One half of the cover that keeps paint mist off a drone's spray valve. The other half meets it on the valve's upright middle plane.

- Datum: the valve's axis and the front face of its bracket's front leg, x aft.
- Bracket: 28 mm thick, with legs at x = 0 to 10 and 69 to 79 under a bar whose underside is 35 mm above the axis. Ahead of the front leg, at x = -39 to 0, the bar comes down to 27 mm above it.
- Its cross holes take M3 x 40 bolts from the other half: at x = 5, 29 mm up, and at x = 74, 14 mm down. Lock nuts go on this side.
- In front, a 19.4 mm neck comes out at x = -49 to -45. Hexagons of up to 30 mm across flats follow, up to the front leg.
- Solenoid: 40 mm across, x = 79.5 to 144.5. It gives off heat, and its lead leaves aft.
- Leaked paint drips at x = 5 and must be seen.
- The ground is 58 mm below the axis.
- 20 a year.

This cover carries no load, but it has to follow a valve that is narrow in front and wide behind. I print it in PA12 powder with a 1.6 mm wall, as a smooth form 199 mm long. Its half width grows from 18 to 24 mm, so about 2 mm of air stays beside the solenoid.

The roof is cut away for the bracket. A 2 mm lip rises beside the bracket along the whole cut, to 1 mm below the bar, and keeps mist out of the gap. The front bolt clamps this lip.

The rear bolt lies inside the form, so a 9.4 mm boss reaches in to the bracket's leg. Its hexagonal pocket, 5.8 mm across flats, keeps the lock nut from turning.

Seven 20 x 4 mm slots beside the solenoid let heat out, as does half of a 24 mm hole at the rear, which also passes the lead. The front opening clears the neck by 1 mm. Half of an 8 mm hole below shows any leak.

The model, in build123d:

```python
"""Far shroud. x = 0 lies 136 mm aft of the front face of the bracket's front leg, which is at x = -136; y = 0 and z = 0 are on the valve's axis, z up."""

from functools import cache
from build123d import *

M3_CLEAR = 3.4
PRINT_PLAY = 0.3
VALVE_X = -198
UNF_RELIEF_D = 19.4
HOLDER_LENGTH = 38
SEAT_X = VALVE_X + HOLDER_LENGTH
HEAD_HEX = 30
HEAD_FLOOR = 12.5
HEAD_SHOULDER = 36.5
HEAD_NUT_RELIEF = (40, 43)
HEAD_X = SEAT_X - HEAD_FLOOR
WEEP_Z = sum(HEAD_NUT_RELIEF) / 2
DRAIN_D = 8
INLET_Z = 24.5
CHEEK, FRONT_CHEEK_X, REAR_CHEEK_X = 10, HEAD_X + HEAD_SHOULDER, -67
BODY_THICK = 28
ELBOW_REACH = 11
ELBOW_RISE = 18
ELBOW_NIPPLE = 21
SHROUD = [(-185, 18, 18, -18, 18, 15), (-165, 33, 20, -20, 21, 13), (-143, 39, 20, -21, 22, 12), (-115, 40, 21, -22, 24, 12),
          (-80, 33, 23, -24, 25, 14), (-35, 25, 24, -26, 26, 17), (-8, 24, 24, -26.5, 26, 17.5), (14, 24, 24, -27, 26, 18)]
SHROUD_WALL, SHROUD_LIP, SHROUD_HOSE_D, SHROUD_BOSS_D = 1.6, 2, 21, 9.4
SHROUD_BOLTS = [(FRONT_CHEEK_X + CHEEK / 2, 29), (REAR_CHEEK_X + CHEEK / 2, -14)]  # x and height over the needle; the rear one lies low, clear of the hose
SHROUD_VENT_X, SHROUD_VENT = range(-48, 1, 8), (20, 4)  # beside the solenoid, on the far side
FROM_TOP = (Align.CENTER, Align.CENTER, Align.MAX)


def hexagon(flats, z=0):
    with BuildSketch(Plane.XY.offset(z)) as section:
        RegularPolygon(flats / 2, 6, major_radius=False)
    return section.sketch


ELBOW_AT = Pos(HEAD_X + INLET_Z, -HEAD_HEX / 2, 0) * Rot(0, -ELBOW_RISE, 0)  # from the valve's axis
HOSE_END_AT = ELBOW_AT * Pos(ELBOW_NIPPLE, -ELBOW_REACH, 0) * Rot(0, 90, 0)


def shroud_form(side, inset):
    """The shroud's outside, or with an inset the room in it, as wide as it is on that side."""
    with BuildPart() as form:
        for row, (x, near, far, bottom, top, radius) in enumerate(SHROUD):
            end = {0: inset, len(SHROUD) - 1: -inset}.get(row, 0)
            with BuildSketch(Plane.YZ.offset(x + end)):
                with Locations((0, (bottom + top) / 2)):
                    RectangleRounded(2 * ((near if side < 0 else far) - inset), top - bottom - 2 * inset, radius - inset)
        loft()
    return form.part


def shroud(side):
    """Half of the cover round the valve, bolted to the valve body by a lip in front and a boss behind. The near half comes off sideways, past the hose."""
    (lip_x, lip_z), (boss_x, boss_z) = SHROUD_BOLTS
    span, grip = REAR_CHEEK_X + CHEEK - FRONT_CHEEK_X + 2 * PRINT_PLAY, BODY_THICK + 2 * SHROUD_LIP
    from_front = (Align.MIN, Align.CENTER, Align.MIN)
    with BuildPart() as room:
        add(shroud_form(side, SHROUD_WALL))
        with Locations(Plane.XZ.shift_origin((boss_x, 0, boss_z))):
            Hole(SHROUD_BOSS_D / 2)
    with BuildPart() as part:
        add(shroud_form(side, 0))
        with Locations((FRONT_CHEEK_X - PRINT_PLAY, 0, 15)):
            Box(span if side > 0 else CHEEK + 4, grip, lip_z + 5 - 15, align=from_front)
        add(room.part, mode=Mode.SUBTRACT)
        with Locations((FRONT_CHEEK_X - PRINT_PLAY, 0, 0)):
            Box(span, BODY_THICK, 50, align=from_front, mode=Mode.SUBTRACT)
        with Locations((boss_x, 0, boss_z)):
            Box(CHEEK, BODY_THICK, CHEEK, mode=Mode.SUBTRACT)
        with Locations(*[Plane.XZ.shift_origin((x, 0, z)) for x, z in SHROUD_BOLTS]):
            Hole(M3_CLEAR / 2)
        seat = Plane((boss_x, side * grip / 2, boss_z), x_dir=(1, 0, 0), z_dir=(0, side, 0))
        if side < 0:
            with BuildSketch(seat):
                Circle(3.2)
            extrude(amount=grip, mode=Mode.SUBTRACT)
            with BuildSketch(Plane(HOSE_END_AT * Pos(0, 0, -10))):
                with Locations((0, grip / 2)):
                    SlotCenterToCenter(grip, SHROUD_HOSE_D, rotation=90)
            extrude(amount=136, mode=Mode.SUBTRACT)
        else:
            extrude(seat * hexagon(5.5 + PRINT_PLAY), grip, mode=Mode.SUBTRACT)  # holds the nut
            with BuildSketch(Plane.XZ):
                with Locations(*[(x, 0) for x in SHROUD_VENT_X]):
                    SlotOverall(*SHROUD_VENT, rotation=90)
            extrude(amount=-grip, mode=Mode.SUBTRACT)
        with Locations(Plane.YZ.offset(SHROUD[0][0])):
            Hole(UNF_RELIEF_D / 2 + 1, 2 * SHROUD_WALL)
        with Locations(Plane.YZ.offset(SHROUD[-1][0])):
            Hole(12, 2 * SHROUD_WALL)  # for the solenoid's lead and its cooling air
        with Locations((HEAD_X + WEEP_Z, 0, 0)):
            Cylinder(DRAIN_D / 2, grip, align=FROM_TOP, mode=Mode.SUBTRACT)
        split(bisect_by=Plane.XZ, keep=Keep.TOP if side < 0 else Keep.BOTTOM)
    return part.part


@cache
def make_far_shroud():
    return shroud(1)


result = make_far_shroud()
```
